- Holds a small motor in a toy gearbox and keeps three gears in their tracks.
- Datum: motor axis, on the plane of the motor's front face. Positions are (rearward, up); gears lie in front of the plane.
- Motor: 24.5 mm can, 6.45 × 1 mm front boss, M1.7 holes on a 16.5 mm circle. It weighs 22 g and stalls at 0.85 mN m.
- Side plate: two posts end on the datum plane at (−31, 1) and (1, −16.8), with 2.6 mm bores 3.2 deep.
- Two 2 mm steel gear pins end on the datum plane, at (−9.5, 4.6) and (−23, 1). This piece must grip them and stop their ends.
- Gear faces to guide, with 0.2 mm play: 2.0 mm in front at the first pin, 4.8 at the second, and 11.6 at (−12, −11.3), where a 2.5 mm hexagon shaft passes through.
- Pushed together by hand, dry; 200,000 a year.

One ABS moulding places the motor, the gear pins and the thrust faces, so their spacing does not depend on assembly. The motor's face and the side plate's posts share one plane. The mould parts at the plate's other face.

- The plate is 1.6 mm thick, so the motor's 1 mm boss sits inside it. A ring 3 mm high surrounds the can with 0.2 mm play, and crush ribs grip it.
- Two 1.2 mm keys enter the motor's screw holes and take its torque without screws.
- Arms 7 mm wide run to the two pegs and the output shaft. The pegs are 2.5 mm, with ribs to 2.75 mm for the 2.6 mm bores.
- Bosses of three heights end 0.2 mm from the gears. Two have ribs that grip the steel pins; the third is a tube with a 3.5 mm bore, clear of the hexagon's 2.9 mm corners.
- The motor stops the first pin. A small cap on the plate stops the second, which lies outside the can.

CAD program (CadQuery, mm):

```python
"""Motor holder. x runs rearward, y up and z toward the motor, with z = 0 on the plate's gear side; the brief's datum lies at (12, 38.3, 1.6)."""

import math
import cadquery as cq

WALL = 1.2
DRAFT, SHALLOW_DRAFT = 0.6, 3  # the second on low walls
LEAD = 0.3  # lead-in of pegs and bores
CRUSH, RIB_L, RIB_RAMP, RIB_H, RIB_LAND = 0.15, 1.2, 0.6, 0.3, 0.15
GRIP = 3  # length of a seat that grips, which has no draft
SNUG = 0.1  # play of a snapped pin
PLAY = 0.2  # play of a running pin
ROW = 7
SIDE_X = 26.5
SIDE_RIM = 4.4
MID_HOLE = (11, 39.3)
MOTOR_D = 24.5
MOTOR_L = 12.5
MOTOR_BOSS = 6.45
MOTOR_TAIL_H = 0.6
MOTOR_PCD = 16.5
MOTOR_KEY = 1.2  # two keys stand in its M1.7 holes
MOTOR_AT = (12, 38.3)
MOTOR_X = SIDE_X - SIDE_RIM - MOTOR_TAIL_H - MOTOR_L
HOLDER_T, HOLDER_R, HOLDER_RING, HOLDER_ARM = 1.6, 13.8, 3, 7
HOLDER_X = MOTOR_X - HOLDER_T
HOLDER_POSTS = [(-19, MID_HOLE[1]), (13, 21.5)]
POST_D, POST_PEG = 5.2, 2.6
FINE, COARSE = 0.5, 1
Z_MOTOR = 10
Z_FIRST = 32
Z_PINION = 12
Z_SECOND = 44
Z_DRIVE = 13
Z_TRANSFER = 27
OUTPUT_AT = (0, ROW + COARSE * (Z_DRIVE + Z_TRANSFER) / 2)
SECOND_AT = (-MID_HOLE[0], MID_HOLE[1])
GEAR_PIN = 2
GEAR_HUB = 4.2
FINE_W = 2
FIRST_X = 5
SECOND_X = 2.2
OUTPUT_X = -5.6
OUTPUT_FINE_W = 3
OUTPUT_TUBE = (6.2, 3.5)
TUBE_END = OUTPUT_X + OUTPUT_FINE_W + PLAY - HOLDER_X  # from the motor holder's face
SLOPE = math.tan(math.radians(DRAFT))


def polar(radius, angle, at=(0, 0)):
    return at[0] + radius * math.cos(math.radians(angle)), at[1] + radius * math.sin(math.radians(angle))


def bearing(a, b):
    return math.degrees(math.atan2(b[1] - a[1], b[0] - a[0]))


def crossing(a, to_a, b, to_b):
    """The point at these distances from a and b that lies left of the way from a to b."""
    span = math.dist(a, b)
    return polar(to_a, bearing(a, b) + math.degrees(math.acos((to_a**2 + span**2 - to_b**2) / (2 * to_a * span))), a)


FIRST_AT = crossing(SECOND_AT, FINE * (Z_SECOND + Z_PINION) / 2, MOTOR_AT, FINE * (Z_FIRST + Z_MOTOR) / 2)


def cone(at, r1, r2, start, end):
    """A cone of radius r1 at the height start and r2 at the height end."""
    return cq.Workplane(
        obj=cq.Solid.makeCone(r1, r2, abs(end - start), cq.Vector(at[0], at[1], start), cq.Vector(0, 0, end - start))
    )


def post(at, d, start, end, angle=DRAFT):
    """Round boss, or pocket, with draft."""
    return cone(at, d / 2, d / 2 - abs(end - start) * math.tan(math.radians(angle)), start, end)


def bore(at, d, start, end):
    return cq.Workplane("XY", origin=(at[0], at[1], start)).circle(d / 2).extrude(end - start)


def cored(at, d, mouth, end):
    """Hole that measures d at the height end and widens by the draft toward its mouth."""
    return post(at, d + 2 * abs(end - mouth) * SLOPE, mouth, end)


def peg(at, d, start, end):
    """Plain peg with a lead-in at the tip."""
    tip = end - math.copysign(LEAD, end - start)
    return bore(at, d, start, tip).union(cone(at, d / 2, d / 2 - LEAD, tip, end))


def ribs(at, size, start, end, count=3, inward=False):
    """Crush ribs that grip a mate of that size, on a peg or inward in a socket. They stand from the height start to end, and run out in a ramp."""
    out = -1 if inward else 1
    crest, tail = (size + out * CRUSH) / 2, end + math.copysign(RIB_RAMP, end - start)
    root, half = crest - out * RIB_H, RIB_H + RIB_LAND / 2
    rib = (
        cq.Workplane("XY", origin=(0, 0, start))
        .polyline([(root, -half), (crest + out * RIB_LAND / 2, 0), (root, half)])
        .close()
        .extrude(tail - start)
    )
    ribbed = rib.rotate((0, 0, 0), (0, 0, 1), 90)
    for i in range(1, count):
        ribbed = ribbed.union(rib.rotate((0, 0, 0), (0, 0, 1), 90 + i * 360 / count))
    ramp = (
        cq.Workplane("XZ")
        .polyline([(root, start), (crest, start), (crest, end), (root, tail)])
        .close()
        .revolve(360, (0, 0, 0), (0, 1, 0))
    )
    return ribbed.intersect(ramp).translate((at[0], at[1], 0))


def funnel(at, d, z, way):
    """Lead-in at the mouth of a bore that runs from z up (way 1) or down (-1)."""
    return cone(at, d / 2 + LEAD, d / 2 - LEAD, z, z + way * 2 * LEAD)


def arm(a, b, width):
    """A drafted arm of the plate between the centres a and b."""
    return (
        cq.Workplane("XY")
        .pushPoints([((a[0] + b[0]) / 2, (a[1] + b[1]) / 2)])
        .slot2D(math.dist(a, b) + width, width, bearing(a, b))
        .extrude(HOLDER_T, taper=SHALLOW_DRAFT)
    )


seat, top = MOTOR_D + PLAY, HOLDER_T + HOLDER_RING
holder = post(MOTOR_AT, 2 * HOLDER_R, 0, HOLDER_T, SHALLOW_DRAFT)
for place in [*HOLDER_POSTS, OUTPUT_AT]:
    holder = holder.union(arm(MOTOR_AT, place, HOLDER_ARM))
holder = (
    holder.union(post(MOTOR_AT, 2 * HOLDER_R - LEAD, HOLDER_T, top))
    .cut(bore(MOTOR_AT, seat, HOLDER_T, top))
    .union(ribs(MOTOR_AT, MOTOR_D, HOLDER_T, top - 2 * RIB_RAMP, inward=True))
    .cut(funnel(MOTOR_AT, seat, top, -1))
    .cut(bore(MOTOR_AT, MOTOR_BOSS + SNUG, 0, HOLDER_T))
)
for angle in (0, 180):
    key_at = polar(MOTOR_PCD / 2, angle, MOTOR_AT)
    holder = holder.union(post(key_at, MOTOR_KEY, HOLDER_T, HOLDER_T + MOTOR_KEY, SHALLOW_DRAFT))

# thrust bosses keep the three gears in their tracks; two of them grip the pins on ribs, which give way at 5 MPa of hoop stress
holder = holder.union(post(OUTPUT_AT, OUTPUT_TUBE[0], 0, TUBE_END)).cut(
    cored(OUTPUT_AT, OUTPUT_TUBE[1], HOLDER_T, TUBE_END)
)
for at, face in ((FIRST_AT, FIRST_X), (SECOND_AT, SECOND_X)):
    end = face + FINE_W + PLAY - HOLDER_X
    holder = (
        holder.union(post(at, GEAR_HUB, 0, end))
        .cut(bore(at, GEAR_PIN + SNUG, end, HOLDER_T))
        .union(ribs(at, GEAR_PIN, HOLDER_T, HOLDER_T - RIB_L, inward=True))
        .cut(funnel(at, GEAR_PIN + SNUG, end, 1))
    )
holder = holder.union(
    post(SECOND_AT, POST_D, HOLDER_T, HOLDER_T + WALL, SHALLOW_DRAFT)
)  # stops the second pin, as the motor stops the first
for at in HOLDER_POSTS:
    holder = holder.union(peg(at, POST_PEG - SNUG, HOLDER_T, HOLDER_T + GRIP)).union(
        ribs(at, POST_PEG, HOLDER_T, HOLDER_T + LEAD + RIB_L)
    )

result = holder
```
